- Axle for a gear on a swinging arm in a toy's gearbox; its far end also stops the swing.
- All places are measured along the pin from the arm's inner face.
- Arm: acetal, 1.2 mm thick, with a 0.88 mm hole. The pin must stay in it for good.
- Next come a spring washer of 1.3 mm bore, to be held at 0.4 mm high (1.5 N), and a gear 4.2 mm long with a 1.3 mm bore, which must not come off.
- A fixed cover lies from 5.9 to 7.2 mm. Its curved slot is 2.3 mm wide, and the pin hits the slot's ends.
- Tooth forces: 2.5 N at 4.55 mm and 0.7 N at 2.25 mm.
- Greased; 200,000 a year, put in with a hand press and no gauge.

Since nobody gauges the press stroke, the pin must set the washer's height itself. A shoulder does it: the 0.9 mm tail is 1.2 mm long, and the 1.2 mm body stops on the arm. From there to the head are 4.6 mm, exactly the gear's 4.2 plus the washer's 0.4.

The head is 1.9 mm across, so it holds the gear on. It is 1.2 mm high and ends at 7.0 mm, inside the cover. In the slot it has 0.2 mm of play on each side and touches only at the ends.

The weakest section is the tail at the shoulder. As a free cantilever it sees 2.5 × 3.35 + 0.7 × 1.05 = 9.1 N mm, or about 127 MPa, which soft cold-heading steel bears easily.

Steps and head on a wire this thin suit heading at this volume. The tail is knurled to grip the acetal, and nickel plating keeps off rust.

The part in FreeCAD (millimetres):

```python
"""Swing pin. z = 0 is the arm's inner face; first_x, second_x and cover_x are measured from the toy's middle, where that face lies at 8.9.

The tail's knurl isn't drawn: it stands 0.04 out from the 0.9 wire, so it is 0.98 across.
"""

import FreeCAD as App
import Part
from FreeCAD import Vector

first_x = 8.9
second_x = 10.5
pin_d = 1.2
swing_head = (1.9, 1.2)
swing_tail_d = 0.9
washer_t = 0.4
carrier_t = second_x - washer_t - first_x
cover_x = (14.8, 16.1)
swing_pin_length = cover_x[0] - 0.1 - first_x


def swing_pin_profile():
    """(radius, place along the pin): its shoulder stops on the arm (the carrier), and so sets the spring washer."""
    tail, head, top = swing_tail_d / 2, swing_head[0] / 2, swing_pin_length + swing_head[1]
    return [(0, 0), (tail - 0.15, 0), (tail, 0.15), (tail, carrier_t), (pin_d / 2, carrier_t), (pin_d / 2, swing_pin_length), (head, swing_pin_length), (head, top - 0.2), (head - 0.2, top), (0, top)]


profile = [Vector(r, 0, z) for r, z in swing_pin_profile()]

face = Part.Face(Part.makePolygon(profile + [profile[0]]))
result = face.revolve(Vector(0, 0, 0), Vector(0, 0, 1), 360)

Part.show(result)
```
